This is the clear lower half of a compass's oil-filled capsule. Datum: its underside, z = 0, and the dial axis; mm.

- Below, a disc's floor at z = −0.5; around, its wall, Ø41.2, up to z = 6.3.
- Bezel: bore Ø42.7 above z = 6.5, keyway 3.1 wide at north, out to radius 23.1.
- Cover: Ø41.5, joined at z = 7.6 on rings of radius 19.5 and 20.3; its locating step is Ø37.9.
- Pivot: Ø0.95, foot at z = 1.
- Collar: Ø7, bore Ø3, z = 1.6 to 2.6. A slope pointer, reaching radius 17.2, swings on its top and must stay free of glue.
- Filling plug: 6° a side, 1.6 long, Ø2.1 at its outer end, which lies at radius 20.15, z = 3.8, once the plug is driven home and welded ultrasonically.

The user needs north lines, and a scale for slope and declination in 2° steps, 90° each way from south. Oil presses with 0.2 bar when hot; proof test 0.6 bar. 50,000 a year.

The view through the floor decides the material: acrylic from a polished mould, gated under the central boss. A side core forms the filling port.

The floor is 1 mm thick, so that it can bulge as the oil expands. At the 0.6 bar test it sees about 0.75 × 0.06 × 19² / 1² = 16 MPa. The wall is 1.2 mm and carries the taper port, where it is stiffer than the floor. The port is 0.1 smaller than the plug, which therefore wedges tight 0.05 / tan 6° = 0.5 mm short of its place. The ultrasonic weld then melts the excess, and the plug goes home. It must not be forced home cold: a misfit of 0.1 / 2 = 5% could crack the acrylic.

A flange, Ø42.5 and 1.1 thick, seats in the bezel and takes the cover's joint. Its 3 mm tongue at north lines the engraving up with the bezel.

The boss steps from 3.4 to 2.8 mm to carry the collar, and ends 0.2 below the collar's top, so glue stays off the pointer. Its blind hole is 1 mm wide, a free fit for the pivot. Six north lines and the 2° scale are cut 0.15 deep in the underside, away from the oil.

CAD program (FreeCAD, mm):

```python
"""Capsule cup."""

from math import radians, sin, sqrt, tan

import FreeCAD as App
import Part
from FreeCAD import Vector

DRAFT = 1
LEAN = tan(radians(DRAFT))
CLOSE_PLAY = 0.2
GLUE = 0.1
TICK_W = 0.3
FINE_DEPTH = 0.15  # lines in acrylic that bends are shallow, so that no crack starts from them
SLOPE_SCALE = (90, {45: 3, 5: 2.2, 1: 1.7})
CAPSULE_D, CAPSULE_WALL, BOSS_D = 40.5, 1.2, 3.4
CHAMBER_R = CAPSULE_D / 2 - CAPSULE_WALL
CAPSULE_Z, FLANGE_Z, COVER_Z, PANE_T, FLANGE_D = 1.7, 8.2, 9.3, 1, 42.5
TONGUE_L, TONGUE_W = 1, 3  # keys the capsule's north to the bezel's
PORT_Z = 5.5
PORT_D = 2
PLUG_L = 1.6
PLUG_TAPER = 6
PLUG_R = CAPSULE_D / 2 - GLUE
MERIDIANS, MERIDIAN_PITCH, MERIDIAN_SOUTH_R, SCALE_R, NORTH_LINE = (-3, -2, -1, 1, 2, 3), 4.75, 15, 19.2, 3
PIVOT_HOLE = 1
COLLAR_Z = 3.3
COLLAR_T = 1
NECK_D = 2.8
ARM_Z = COLLAR_Z + COLLAR_T


def section(*corners):
    """A polygon in the XZ plane; a corner is (x, z) or (x, z, radius)."""
    points = [Vector(corner[0], 0, corner[1]) for corner in corners]
    edges = []
    last = points[0]  # the first corner is sharp
    for i in range(1, len(corners)):
        point = points[i]
        if len(corners[i]) == 2:
            edges.append(Part.LineSegment(last, point).toShape())
            last = point
            continue
        radius = corners[i][2]
        back = (points[i - 1] - point).normalize()
        ahead = (points[(i + 1) % len(points)] - point).normalize()
        half = back.getAngle(ahead) / 2
        start = point + back * (radius / tan(half))
        middle = point + (back + ahead).normalize() * (radius / sin(half) - radius)
        end = point + ahead * (radius / tan(half))
        edges.append(Part.LineSegment(last, start).toShape())
        edges.append(Part.Arc(start, middle, end).toShape())
        last = end
    edges.append(Part.LineSegment(last, points[0]).toShape())
    return Part.Face(Part.Wire(edges))


def groove(length, width=TICK_W, depth=FINE_DEPTH):
    """A V line along +X, engraved in a face that looks down."""
    left = Vector(0, -0.6 * width, -0.2 * depth)
    right = Vector(0, 0.6 * width, -0.2 * depth)
    profile = Part.makePolygon([left, right, Vector(0, 0, depth), left])
    return Part.Face(profile).extrude(Vector(length, 0, 0))


def ticks(parts, lengths):
    """A scale: tick number i lies at i / parts of the half circle."""
    scale = []
    for i in range(parts + 1):
        length = lengths[max(n for n in lengths if i % n == 0)]
        tick = groove(length).translated(Vector(-SCALE_R, 0, 0))
        scale.append(tick.rotated(Vector(0, 0, 0), Vector(0, 0, 1), 180 * i / parts - 90))
    return scale


def port_core(reach=1):
    """The cone of the filling port, PORT_D across at the plug's outer end."""
    slope = tan(radians(PLUG_TAPER))
    return Part.makeCone(
        PORT_D / 2 - PLUG_L * slope,
        PORT_D / 2 + reach * slope,
        PLUG_L + reach,
        Vector(PLUG_R - PLUG_L, 0, PORT_Z - CAPSULE_Z),
        Vector(1, 0, 0),
    )


flange, top, seat, neck = (z - CAPSULE_Z for z in (FLANGE_Z, COVER_Z, COLLAR_Z, ARM_Z - CLOSE_PLAY))

# The boss ends below the collar's face, so that no glue reaches the clinometer
cup = section(
    (0, 0), (CAPSULE_D / 2 - flange * LEAN, 0, 0.6), (CAPSULE_D / 2, flange, 0.3),
    (FLANGE_D / 2, flange), (FLANGE_D / 2, top), (CHAMBER_R, top), (CHAMBER_R - top * LEAN, PANE_T, 0.5),
    (BOSS_D / 2, PANE_T, 0.3), (BOSS_D / 2, seat), (NECK_D / 2, seat), (NECK_D / 2, neck), (0, neck),
).revolve(Vector(0, 0, 0), Vector(0, 0, 1), 360)
cup = cup.cut(Part.makeCylinder(PIVOT_HOLE / 2, neck - PANE_T, Vector(0, 0, PANE_T)))

# At north: the tongue, and the taper filling port in the stiff wall
tongue = Part.makeBox(
    2 * TONGUE_L, TONGUE_W, top - flange, Vector(FLANGE_D / 2 - TONGUE_L, -TONGUE_W / 2, flange)
)
cup = cup.fuse(tongue).removeSplitter().cut(port_core())

# Meridian lines; scale for declination and slope, 90 degrees each way from south
lines = [groove(NORTH_LINE).translated(Vector(SCALE_R - NORTH_LINE, 0, 0))]
for y in (i * MERIDIAN_PITCH for i in MERIDIANS):
    south, north = sqrt(MERIDIAN_SOUTH_R**2 - y**2), sqrt(SCALE_R**2 - y**2)
    lines.append(groove(south + north).translated(Vector(-south, y, 0)))
lines += ticks(*SLOPE_SCALE)
cup = cup.cut(lines)

result = cup
Part.show(result)
```
